The electronics that open a drone's cargo hooks need a weatherproof enclosure on the side of the release housing. Sixty a year.

Datum: the hook shaft's axis at the housing's outer wall; y rearward, z up, in mm.

- The wall offers two M4 threads at y ±30, z −6.
- To clear: a bush at the datum, 16 across, from which the shaft's end stands 4 out of the wall; a sensor, 8 across, at y 5, z −32, whose 13 mm nut is tightened from inside the enclosure, on its wall; a cable grommet for a 12 mm hole at y 18, z 18.
- Contents: a board of 70 × 56 with four screws on 60 × 46, and a converter of 58 × 40 × 24 with two screws 52 apart. All are 2.9 tapping screws.
- Both must be reachable with the housing in place.
- Free height: 50 above and below the datum, but for a screw head, 10.5 across, that rises to z −46.7 at y −6, 80 out from the wall.
- Load: about 0.4 kg at 8.5 g in landing.
- Rain; air inside must breathe.

Service access decides the layout: the box is open at the rear, and a screwed lid closes it. Board and converter stand side by side on bosses 8 mm tall, in a box 175 mm long, 84 mm deep and 80 mm high.

With bosses, ports and an end rim in one piece, it is printed in PA12. A mould would not pay at sixty a year. It is painted outside.

Walls are 2 mm, less a panel sunk 0.6 mm into the front, but the one against the housing is 4 mm, since the box hangs from it. In landing, 33 N at about 90 mm gives 3 N m. Over the 40 mm from screws to lower edge, that is 75 N on two M4 screws.

Two 5 mm holes in the far wall line up with those screws. A screwdriver passes through them while the box is still empty, since board and converter bar the way to the front screw. Afterwards the holes serve as vents under mesh patches. A ribbed block stands on top at the inner end. The floor, at z −46, clears the screw head below it by 0.7 mm.

A lid on bare 2 mm edges does not keep rain out, so a ring of soft closed-cell foam, 1 mm thick, is stuck to the edges and to the ends of the lid's screw bosses. The screws squeeze it to about half. With screws at the corners only, 165 mm apart, a 2 mm lid bows and leaves the foam unpressed; one more screw, with its boss, midway along each long edge brings them to 82.5 mm. The lid's designer is asked for two 3.4 mm holes to match, 87.5 mm from the housing and 5 mm in from the long edges. Water that still gets in leaves by a 4 mm drain hole in the floor, 6 mm from the lid.

The model, in build123d:

```python
"""Driver box, open at the rear. Origin on the housing's outer wall, 6 mm below the hook shaft's axis; +x outward, +y rearward, +z up."""

import math
from build123d import *

CLEAR = {3: 3.4, 4: 4.5, 5: 5.5, 6: 6.6, 8: 9}
PILOT = 2.3  # for 2.9 tapping screws in nylon
GROMMET = 12
EAST = (1, 0, 0)
WEST = (-1, 0, 0)
SOUTH = (0, -1, 0)


def polar(r, angle):
    return r * math.cos(math.radians(angle)), r * math.sin(math.radians(angle))


def corners(x, y):
    return [(x, -y), (x, y), (-x, y), (-x, -y)]


CONVERTER_EARS = (-26, 26)
ADAPTER_BOLTS = [polar(25.5, a) for a in (45, 135, 250)]
DRIVER_BOLTS = [(-30, -6), (30, -6)]
SENSOR_AT, WIRE_AT = (5, -32), ADAPTER_BOLTS[0]  # sensor and cable grommet: y and z from the hook shaft's axis
DRIVER_BOX, DRIVER_Z = (175, 84, 80), -6
DRIVER_BOARD_HOLES = corners(30, 23)
DRIVER_BOARD_X = 58
CONVERTER_X = 132


def outline(points, radius=0):
    """A face from its corners; a third number is that corner's radius."""
    if sum(a[0] * b[1] - b[0] * a[1] for a, b in zip(points, [*points[1:], points[0]])) < 0:
        points = points[::-1]
    face = Face(Wire.make_polygon([p[:2] for p in points]))
    radii = {p[:2]: p[2] if len(p) > 2 else radius for p in points}
    for r in set(radii.values()) - {0}:
        face = face.fillet_2d(r, [v for v in face.vertices() if any(q == r and math.dist(p, (v.X, v.Y)) < 1e-6 for p, q in radii.items())])
    return face


def rod(d, z0, z1, mode=Mode.ADD):
    with Locations((0, 0, (z0 + z1) / 2)):
        Cylinder(d / 2, abs(z1 - z0), mode=mode)


def block(x0, x1, y0, y1, z0, z1, mode=Mode.ADD):
    with Locations(((x0 + x1) / 2, (y0 + y1) / 2, (z0 + z1) / 2)):
        Box(abs(x1 - x0), abs(y1 - y0), abs(z1 - z0), mode=mode)


# The middle pair keeps the lid from bowing off its foam seal
DRIVER_LID_SCREWS = [(DRIVER_BOX[0] / 2 + x, z) for x, z in [*corners(DRIVER_BOX[0] / 2 - 5, DRIVER_BOX[2] / 2 - 5), *((0, s * (DRIVER_BOX[2] / 2 - 5)) for s in (-1, 1))]]
CONVERTER_SCREWS = [(CONVERTER_X, z) for z in CONVERTER_EARS]
DRIVER_BOSS = 10 - DRIVER_BOX[1] / 2

w, d, h = DRIVER_BOX
with BuildPart() as box:
    with BuildSketch(Plane.YZ):
        add(outline([(-d / 2, -h / 2, 5), (d / 2, -h / 2, 0), (d / 2, h / 2, 0), (-d / 2, h / 2, 5)]))
    extrude(amount=w)
    block(w - 5, w, -d / 2 - 2, d / 2, -h / 2 - 2, h / 2 + 2)
    block(3, 62, 14 - d / 2, 16 - d / 2, h / 2, h / 2 + 14)  # the ribbed block on top
    with Locations((32.5, 0)), GridLocations(11, 0, 6, 1):
        block(-2, 2, 6 - d / 2, 0, h / 2, h / 2 + 14)
    block(4, w - 2, 2 - d / 2, d / 2, 2 - h / 2, h / 2 - 2, Mode.SUBTRACT)
    with BuildSketch(Plane.XZ.offset(d / 2)):
        with Locations((w / 2 + 2, 0)):
            RectangleRounded(w - 30, h - 16, 3)
    extrude(amount=-0.6, mode=Mode.SUBTRACT)
    with Locations(*(Plane((x, d / 2, z), EAST, SOUTH) for x, z in DRIVER_LID_SCREWS)):
        rod(8, 0, 12)
        rod(PILOT, 0, 12, Mode.SUBTRACT)
    with Locations(*(Plane((x, DRIVER_BOSS, z), EAST, SOUTH) for x, z in [*((DRIVER_BOARD_X + x, z) for x, z in DRIVER_BOARD_HOLES), *CONVERTER_SCREWS])):
        rod(6.5, 0, 8.5)
        rod(PILOT, 0, 8.5, Mode.SUBTRACT)
    for (y, z), hole in [((0, 0), 20), (SENSOR_AT, 9), (WIRE_AT, GROMMET + 0.5), *((at, CLEAR[4]) for at in DRIVER_BOLTS)]:
        with Locations(Plane((0, y, z - DRIVER_Z), z_dir=EAST)):
            rod(hole, 0, 4, Mode.SUBTRACT)
    with Locations(*(Plane((w, y, z - DRIVER_Z), z_dir=WEST) for y, z in DRIVER_BOLTS)):  # vents, through which a driver reaches the two screws
        rod(5, 0, 2, Mode.SUBTRACT)
    with Locations((75, d / 2 - 6)):  # drain
        rod(4, -h / 2, 2 - h / 2, Mode.SUBTRACT)

result = box.part
```
